- Firm backing for the ribbon switch behind a robot's soft bumper. It also holds the bumper on and closes it from below.
- Datum: robot's middle and the floor; front is -y, mm. Reference outline: nose y -241.5, sides x ±211, corners R68.
- Chassis plate above, underside at z 65, with M4 threads at (±25, -219), (±95, -217) and (±181, -195).
- The bumper's 3 mm soft flange lies under the plate, with 8.4 holes at the same six places.
- Ribbon switch: 14 high, 4 thick, centred at z 46. Its back lies 7 inside the outline, round both corners to y -148. Its lead leaves backward at x 0.
- The inner face of the bumper's skin is about 9 outside the outline at z 29, more at the nose, and must be free to move inward.
- Behind the rail, the front casters swivel about (±130, -162). Their wheels sweep a radius of 47.5, up to z 50.
- Push: up to 350 N, the drives' peak thrust.
- Mopped floors; nothing lower than z 25.
- Number a year: 3,000.

The switch works only if its back does not yield, and that back is curved. A moulded ABS rail gives the curve in one piece. It has a 3 mm wall, 7 mm inside the outline, standing on a 3 mm floor at z 30.

The floor reaches 4 mm outside the outline. It closes most of the bumper's underside and leaves about 5 mm at the sides for the skin to move. Its inner edge, 22 mm inside the outline, clears the casters' wheels by about 3 mm.

Six wells, 9 mm wide, take the screw heads up from below. A 2.5 mm web ties each well to the wall, so a push goes to the screws. Above each well a 12 mm spigot passes through the flange and stops on the plate. The screws can then be tightened fully without crushing the soft flange.

A spigot with its 4.5 mm hole has 97 mm² of section. If two share 350 N, the shear is about 2 MPa. But the push comes 19 mm below the plate and bends each of the two with 3.3 N m. That makes about 20 MPa, and ABS bears about 40. Spigots of 8 mm would do for the shear, but the bending would reach about 74 MPa in them.

The flange's 8.4 mm holes are too small for these spigots. The bumper's designer is asked to open all six to 12.4 mm, and to move the flange's inner edge back by 2 mm, to y -207, behind the holes at x ±95. That leaves 3.8 mm of flange behind those two.

A 10 mm notch in the middle lets the switch's lead out.

The model, in CadQuery:

```python
"""Bumper rail. Closes the bumper's underside, clamps its flange and backs the ribbon switch round both corners."""

from math import copysign, radians, tan
import cadquery as cq

SIDES = (1, -1)  # left, right
WALL = 3  # large mouldings
THIN_WALL = 2.5  # small mouldings
DRAFT = 1
CLEAR = {3: 3.4, 3.5: 4, 4: 4.5, 5: 5.5, 6: 6.6}  # clearance holes, ISO 273
PLATE_Z = 65
BUMPER_Z = 29
SKIRT_PLAN = [(0, -244, 1000), (211, -229, 68), (211, -60, 0)]
RAIL_Z, RAIL_END, RAIL_FLOOR = BUMPER_Z + 1, -140, (-4, 22)  # the floor's edges, inward from the skirt's outline
RAIL_FACE, RAIL_SPIGOT = 7, 12  # a push on the switch bends the spigots
RAIL_SCREWS = [(s * x, y) for x, y in ((25, -219), (95, -217), (181, -195)) for s in SIDES]
RIBBON_Z = 46
UP = (0, 0, 1)


def slope(angle):
    return tan(radians(angle))


def rounded(corners, inset, z):
    """A wire at z from anticlockwise corners (x, y, radius) of a convex outline, its edges moved in by inset."""
    points, ends = [cq.Vector(x, y, 0) for x, y, _ in corners], []
    for k, (_, _, radius) in enumerate(corners):
        u = (points[k] - points[k - 1]).normalized()
        v = (points[(k + 1) % len(points)] - points[k]).normalized()
        tip = points[k] + cq.Vector(*UP).cross(u + v) * (inset / (1 + u.dot(v)))
        reach = (radius - inset) * tan(u.getAngle(v) / 2) if radius else 0
        ends.append((tip - u * reach, tip + v * reach, radius))
    outline = cq.Workplane(origin=(0, 0, z)).moveTo(ends[-1][1].x, ends[-1][1].y)
    for start, end, radius in ends:
        outline = outline.lineTo(start.x, start.y)
        if radius:
            outline = outline.tangentArcPoint((end.x, end.y), relative=False)
    return outline.wire().val()


def whole(half):
    """The corners of a symmetric outline, from its +x half."""
    return [*half, *((-c[0], *c[1:]) for c in half[::-1] if c[0])]


def oblong(width, height, x=0, y=0):
    return [(x + a * width / 2, y + b * height / 2, 0) for a, b in ((1, -1), (1, 1), (-1, 1), (-1, -1))]


def drafted(corners, z0, z1, angle=DRAFT, inset=0):
    """A body on an outline at z0 that narrows toward z1."""
    levels = ((z0, inset), (z1, inset + abs(z1 - z0) * slope(angle)))
    return cq.Solid.makeLoft([rounded(corners, i, z) for z, i in levels], True)


def cones(points, diameter, z0, z1, angle=DRAFT):
    """Drafted bosses: diameter at z0, growing toward z1."""
    height = abs(z1 - z0)
    far = diameter / 2 + height * slope(angle)
    way = cq.Vector(0, 0, copysign(1, z1 - z0))
    cone = cq.Solid.makeCone(diameter / 2, far, height, cq.Vector(0, 0, z0), way)
    return cq.Workplane().pushPoints(points).eachpoint(lambda place: cone.moved(place))


def ahead_of(y, z, angle=DRAFT):
    """All in front of a cut that passes through (y, z) and leans forward."""
    return (
        cq.Workplane("YZ")
        .polyline([(-500, z - 50), (y + 50 * slope(angle), z - 50), (y - 320 * slope(angle), z + 320), (-500, z + 320)])
        .close()
        .extrude(300, both=True)
    )


def rail_body(inset, z0, z1, angle=DRAFT):
    """All behind the face of the bumper's rail, moved in by inset, between two heights."""
    return drafted(whole(SKIRT_PLAN), z0, z1, angle, RAIL_FACE + inset + (z0 - RIBBON_Z) * slope(angle))


def rail_wells(wall):
    return cones(RAIL_SCREWS, 9 + 2 * wall, PLATE_Z - WALL - THIN_WALL + wall, RAIL_Z - (wall < THIN_WALL))


top, floor = PLATE_Z - WALL, RAIL_Z + WALL
web = drafted(oblong(30, THIN_WALL, 18), floor, top, 0.7)
webs = [web.moved(cq.Location(cq.Plane((x, y, 0), (x, y + 60, 0), UP))) for x, y in RAIL_SCREWS]

rail = cq.Workplane(obj=rail_body(0, floor, top)).cut(rail_body(WALL, floor, top, -DRAFT))
for web in webs:
    rail = rail.union(cq.Workplane(obj=web).intersect(rail_body(1, floor, top)))

outer, inner = RAIL_FLOOR
rail = (
    rail.union(drafted(whole(SKIRT_PLAN), RAIL_Z, floor, DRAFT, outer))
    .cut(drafted(whole(SKIRT_PLAN), RAIL_Z, floor, -DRAFT, inner))
    .intersect(ahead_of(RAIL_END, RAIL_Z))
    .union(rail_wells(THIN_WALL))
    .union(cones(RAIL_SCREWS, RAIL_SPIGOT, PLATE_Z, top))
    .cut(rail_wells(0))
    .cut(cones(RAIL_SCREWS, CLEAR[4], PLATE_Z, top - WALL))
    .cut(drafted(oblong(10, 30, 0, SKIRT_PLAN[0][1] + RAIL_FACE), RIBBON_Z - 4, PLATE_Z, -3))  # for the ribbon's lead
)

result = rail
```
